What we need is the small gear that steers a pallet truck's drive wheel. It sits on the shaft of a geared servo and turns a ring gear with 90 teeth of module 3, 20 degree pressure angle, straight-cut.

The axes are parallel and 162 mm apart. Take the top of the ring gear's teeth as zero: they reach down to -22. The servo shaft is 22 mm in diameter, with a shoulder at +2, a circlip groove from -24 down, and a 6 mm key to DIN 6885.

The wheel is turned with 220 N m, and 440 at peak, measured at the ring gear. It swings 90 degrees to each side of straight ahead, reverses constantly and runs in the open with a little grease. Some play is fine, tight spots are not. One per truck, 150 trucks a year.

The centre distance fixes the tooth count: 2 x 162 / 3 - 90 = 18. The ratio is then 5 to 1.

At peak the teeth push with 440 / 0.135 = 3.3 kN. On the 22 mm that mesh, that bends a tooth root to about 160 MPa. Strength is easy, but the pinion makes 2.5 turns in a full swing, so each of its teeth meets the ring two or three times while a ring tooth meets the pinion once at most, with little grease. So I use 16MnCr5, hobbed and then case-hardened for wear.

The 26 mm width fills the shaft between shoulder and circlip, and covers the ring's teeth with 2 mm over at each side. The teeth are thinned by 0.25 mm for backlash, which avoids tight spots when the ring runs slightly out.

The bore is ground to 22.02 mm after hardening, since the heat distorts it. Above the broached keyway 9 mm of steel remain to the tooth roots.

CAD program (build123d, mm):

```python
"""Steering pinion. z runs up from its lower face, which lies 24 below the top of the ring gear's teeth."""

import math
from build123d import *

sin = lambda degrees: math.sin(math.radians(degrees))
cos = lambda degrees: math.cos(math.radians(degrees))
polar = lambda r, angle, centre=(0, 0): (centre[0] + r * cos(angle), centre[1] + r * sin(angle))
SIDES = (1, -1)  # left, right
UP = (0, 0, 1)
CUT = Mode.SUBTRACT
BACKLASH = {2: 0.1, 3: 0.25}  # of each wheel, by module
RING_M = 3
STEER_TEETH = 18
STEERING_PINION = (RING_M, STEER_TEETH, 26, 22.02, 6, 2.8)


def teeth(module, count):
    """The outline of a 20 degree involute wheel, with a tooth on +x."""
    pitch_r, involute = module * count / 2, lambda a: math.degrees(math.tan(a) - a)
    base, root, tip = pitch_r * cos(20), pitch_r - 1.25 * module, pitch_r + module
    half = lambda r: 90 / count - math.degrees(BACKLASH[module] / 2 / pitch_r) + involute(math.radians(20)) - involute(math.acos(min(base / r, 1)))
    foot, edges = max(base, root), []
    flank = (foot, (foot + tip) / 2, tip)
    for k in range(count):
        a, b = 360 * k / count, 360 * (k + 1) / count
        edges += [Edge.make_three_point_arc(*(polar(r, a + s * half(r)) for r in flank)) for s in SIDES]
        edges.append(Edge.make_three_point_arc(*(polar(tip, a + f * half(tip)) for f in (-1, 0, 1))))
        edges.append(Edge.make_three_point_arc(*(polar(root, angle) for angle in (a + half(root), (a + b) / 2, b - half(root)))))
        edges += [Edge.make_line(polar(root, a + s * half(root)), polar(foot, a + s * half(root))) for s in SIDES if foot > root]
    add(Face(Wire(edges)))


def keyed(d, key, depth):
    """A bore with a DIN 6885 keyway toward +x."""
    Circle(d / 2, mode=CUT)
    Rectangle(d / 2 + depth, key, align=(Align.MIN, Align.CENTER), mode=CUT)


def make_gear(module, count, width, hole, key, depth):
    with BuildPart() as part:
        with BuildSketch():
            teeth(module, count)
            keyed(hole, key, depth)
        extrude(amount=width, dir=UP)
    return part.part


make_steering_pinion = lambda: make_gear(*STEERING_PINION)

result = make_steering_pinion()
```
